In a turbomolecular pump a smooth drum, 150 mm in diameter, turns at 24,000 rpm, anticlockwise from above. You design the fixed sleeve outside it, which makes the drum drag gas downward.

Zero is a ledge in the pump's body: bore 174 mm below it, 190 mm above. The drum reaches from -112 to +8 mm. It grows 0.12 mm in radius when running and can shift 0.1 mm. Gas comes from above, turns under the drum and goes up inside it. An inner sleeve closes that turn: its foot, 159.09 mm in diameter, is pressed into yours from -122 to -116 mm, with three 3 mm pins at -119 mm, at 60, 180 and 300 degrees.

At +8 mm a spacer presses down with 40 kN, on 184 to 187.2 mm diameter; its lip, 187.3 mm bore, reaches 2 mm lower. Gas must pass outside your sleeve to a side port of 36 mm bore. It comes from below, where a recess in the base plate, 169 mm in diameter, reaches from -125.8 to -118.8 mm. Heat leaves through the ledge. Yearly quantity: 300.

Grooves in the sleeve, and none in the drum, keep the spinning part plain. I turn the sleeve from 6061, which carries heat to the ledge, and chase the grooves with a blade set to their slope.

The bore is 150.9 mm: 0.45 mm from the drum at rest, and still about 0.23 mm after growth and shift. There are 24 left-hand grooves with a lead of 200 mm, each 3 mm deep and 6 mm wide along the axis. They run the drum's full 120 mm and are open at both ends for the tool.

The wall is 164 mm outside, which leaves 3.5 mm behind the grooves and a 5 mm gas way to the body. Where the skirt's foot dips into the base plate's recess the way narrows to 2.5 mm, or about 1,300 mm² all round, still more than the port's 1,018 mm². An 8 mm collar sits on the ledge. The spacer's push lands straight above the ledge, so the collar does not bend. A step of 187.2 mm diameter centres the spacer.

Below the drum a 10 mm skirt turns the gas. Its last 6 mm are bored to 159 mm for the inner sleeve and drilled for the pins.

The model, in build123d:

```python
"""Drag stator. Zero is the drum's foot, 112 mm below the body's ledge."""

from math import radians, tan
from build123d import *

SLIP = 0.08
EDGE = 0.5
BARREL_BORE = 190
STATOR_D = 187.2
SPACER_LIP = 2
DRUM_D = 150
DRAG_GAP = 0.45
DRAG_BORE, DRAG_D, DRAG_H, DRAG_COLLAR, DRAG_SKIRT = DRUM_D + 2 * DRAG_GAP, 164, 120, 8, 10
DRAG_STARTS = 24
DRAG_LEAD = 200
DRAG_WIDTH = 6
DRAG_DEPTH = 3
INNER_FOOT = 159
INNER_FOOT_T = 6
DRAG_PIN = 3
DRAG_PIN_L = 10
DRAG_ROOT = DRAG_BORE + 2 * DRAG_DEPTH
DOWN = (Align.CENTER, Align.CENTER, Align.MAX)


def side(angle, radius, z):
    """A face on the side of the pump, with its z pointing outward."""
    return Rot(0, 0, angle) * Pos(radius, 0, z) * Plane.YZ.location


DRAG_PINS = [side(angle, DRAG_D / 2, INNER_FOOT_T / 2) for angle in (60, 180, 300)]


def half_section(*corners):
    """A sketch to revolve, from (diameter, height) corners."""
    with BuildSketch(Plane.XZ) as sketch:
        with BuildLine():
            Polyline([(d / 2, z) for d, z in corners], close=True)
        make_face()
    return sketch.sketch


def ring(bore, d, z, height, mode=Mode.ADD):
    revolve(half_section((bore, z), (d, z), (d, z + height), (bore, z + height)), Axis.Z, mode=mode)


def recess(bore, d, z, height):
    ring(bore, d, z, height, Mode.SUBTRACT)


def rims(piece, *circles):
    """The round edges at these (diameter, height)."""
    return [edge for edge in piece.edges().filter_by(GeomType.CIRCLE) for d, z in circles
            if abs(edge.radius - d / 2) < 0.005 and (edge.arc_center - Vector(0, 0, z)).length < 0.005]


def drilled(places, d, depth, face):
    with Locations([face * place for place in places]):
        Cylinder(d / 2, depth, align=DOWN, mode=Mode.SUBTRACT)


def above(z):
    return Pos(0, 0, z)


def drag_screw(core, d, land, height, hand):
    """A multi-start screw with square ribs, each land long along the axis; hand is 1 for right and -1 for left."""
    arc = 360 * land / DRAG_LEAD
    with BuildSketch() as section:
        with PolarLocations(0, DRAG_STARTS):
            Polygon((0, 0), (d, 0), (d, d * tan(radians(arc))), align=None)
        Circle(d / 2, mode=Mode.INTERSECT)
        Circle(core / 2)
    return Solid.extrude_linear_with_rotation(section.face(), (0, 0, 0), (0, 0, height), hand * 360 * height / DRAG_LEAD)


def drag_sleeve():
    """The spacer clamps its collar on the body's ledge, which takes its heat"""
    with BuildPart() as sleeve:
        ring(DRAG_BORE, DRAG_D, -DRAG_SKIRT, DRAG_H + DRAG_SKIRT)
        ring(DRAG_BORE, BARREL_BORE - SLIP, DRAG_H - DRAG_COLLAR, DRAG_COLLAR)
        recess(0, DRAG_ROOT + EDGE, -DRAG_SKIRT, DRAG_SKIRT)
        recess(STATOR_D, BARREL_BORE, DRAG_H - SPACER_LIP - EDGE, DRAG_COLLAR)
        recess(0, INNER_FOOT, -DRAG_SKIRT, INNER_FOOT_T)
        chamfer(rims(sleeve, (DRAG_D, -DRAG_SKIRT), (BARREL_BORE - SLIP, DRAG_H - DRAG_COLLAR)), EDGE)
        drilled(DRAG_PINS, DRAG_PIN, DRAG_PIN_L, above(-DRAG_SKIRT))
    return sleeve.part


with BuildPart() as stator:
    add(drag_sleeve())
    add(drag_screw(DRAG_BORE - 2, DRAG_ROOT, DRAG_WIDTH, DRAG_H, -1), mode=Mode.SUBTRACT)

result = stator.part
```
